- Outer body of a cycloid reducer in a robot's turning and shoulder axes. Two per robot, 3,000 a year.
- Heights are from the reducer's output face, z = 0.
- Inside: two angular contact bearings 120 x 150 x 16 at z 14 to 30 and 51 to 67; a lip seal 130 x 150 x 8 at z 4 to 12.
- Between the bearings, 40 hardened rollers of 6 x 20 on a 138 mm circle. Two lobed discs, 134.4 mm across, roll on them with a 0.005 mm gap.
- Outside: the robot's casting has a 160 mm bore, a face at z = 38 and sixteen M8 threads on a 175 mm circle, the first at 11.25°. It has a radial slot for an 8 mm dowel at 90°, radius 87.5.
- Torque: 1,030 N m at starts and stops.
- Grease inside must not pass into the casting's joint.

Roller position decides the robot's lost motion, so all 40 seats are reamed in one set-up. I turn the housing from 42CrMo4 tube that is already quenched and tempered; no later hardening then moves the seats. The bearing bores are ground.

The band between the bearings has a 137.4 mm bore, just inside the rollers' centres. Each seat so wraps slightly more than half of its roller, and the band's ends are the bearings' shoulders.

A 190 mm flange from z 14 to 38 takes the screws in 9 mm holes. At 17 kN each they hold 16 × 17 × 0.12 × 0.0875 = 2.86 kN m by friction, so the dowel only clocks.

The spigot is 159.9 mm. Its groove has a 156 mm floor, which squeezes a 2.5 mm O-ring to 2.0 in the casting's bore. It lies over the roller band, where the wall is thicker than over the bearings. A 30° lead-in at the output end lets the seal in.

The part in CadQuery (millimetres):

```python
"""Large pin housing."""

import math
import cadquery as cq

LEAD = 0.5  # lead-in chamfer of bores and spigots
SEAL_SLOPE = math.tan(math.radians(30))
RV_PLAY = 0.1  # of the spigot in the casting's bore, taken off the spigot's diameter
PRESS = 0.03

PINS = 40  # the discs have one lobe fewer
CASE_Z = 4  # the carrier stands so far out of the pin housing
CASE_SCREWS = 16

D = 190  # over the flange
PILOT = 160
FLANGE = (14, 38)  # from, to
CIRCLE = 175  # of the flange's screws
SCREW_HOLE = 9
BEARING = (120, 150, 16)  # main bearing: bore, outside, width
PIN_CIRCLE = 138
PIN = 6
DISC = 10  # thickness
DOWEL = 8
EDGE = 1  # chamfer of the outer edges

z0, z1 = FLANGE
b0 = z0 + BEARING[2]  # where pins and discs lie
b1 = b0 + 2 * DISC + 1
case_top = b1 + BEARING[2]
groove = (z1 + 5, z1 + 8.15)  # of the O-ring

# radii of the turned profile
flange_r = D / 2
pilot_r = PILOT / 2
spigot = (PILOT - RV_PLAY) / 2
groove_r = (PILOT - 4) / 2
bore = (BEARING[1] - PRESS) / 2
band_r = (PIN_CIRCLE - PIN / 10) / 2

case_profile = [
    (bore, CASE_Z + 1),
    (bore + SEAL_SLOPE, CASE_Z),
    (pilot_r - LEAD, CASE_Z),
    (pilot_r, CASE_Z + LEAD),
    (pilot_r, z0),
    (flange_r - EDGE, z0),
    (flange_r, z0 + EDGE),
    (flange_r, z1 - EDGE),
    (flange_r - EDGE, z1),
    (spigot, z1),
    (spigot, groove[0]),
    (groove_r, groove[0]),
    (groove_r, groove[1]),
    (spigot, groove[1]),
    (spigot, case_top - EDGE),
    (spigot - EDGE, case_top),
    (bore + LEAD, case_top),
    (bore, case_top - LEAD),
    (bore, b1),
    (band_r, b1),
    (band_r, b0),
    (bore, b0),
]

case_holes = (
    cq.Workplane("XY", origin=(0, 0, z0))
    .polarArray(CIRCLE / 2, 180 / CASE_SCREWS, 360, CASE_SCREWS)
    .circle(SCREW_HOLE / 2)
    .extrude(z1 - z0)
)

case_dowel_hole = (
    cq.Workplane("XY", origin=(0, 0, z0))
    .center(0, CIRCLE / 2)
    .circle(DOWEL / 2)
    .extrude(z1 - z0)
)

pin_seats = (
    cq.Workplane("XY", origin=(0, 0, b0))
    .polarArray(PIN_CIRCLE / 2, 0, 360, PINS)
    .circle(PIN / 2)
    .extrude(b1 - b0)
)

result = (
    cq.Workplane("XZ")
    .polyline(case_profile)
    .close()
    .revolve(360, (0, 0), (0, 1))
    .cut(case_holes)
    .cut(case_dowel_hole)
    .cut(pin_seats)
)
```
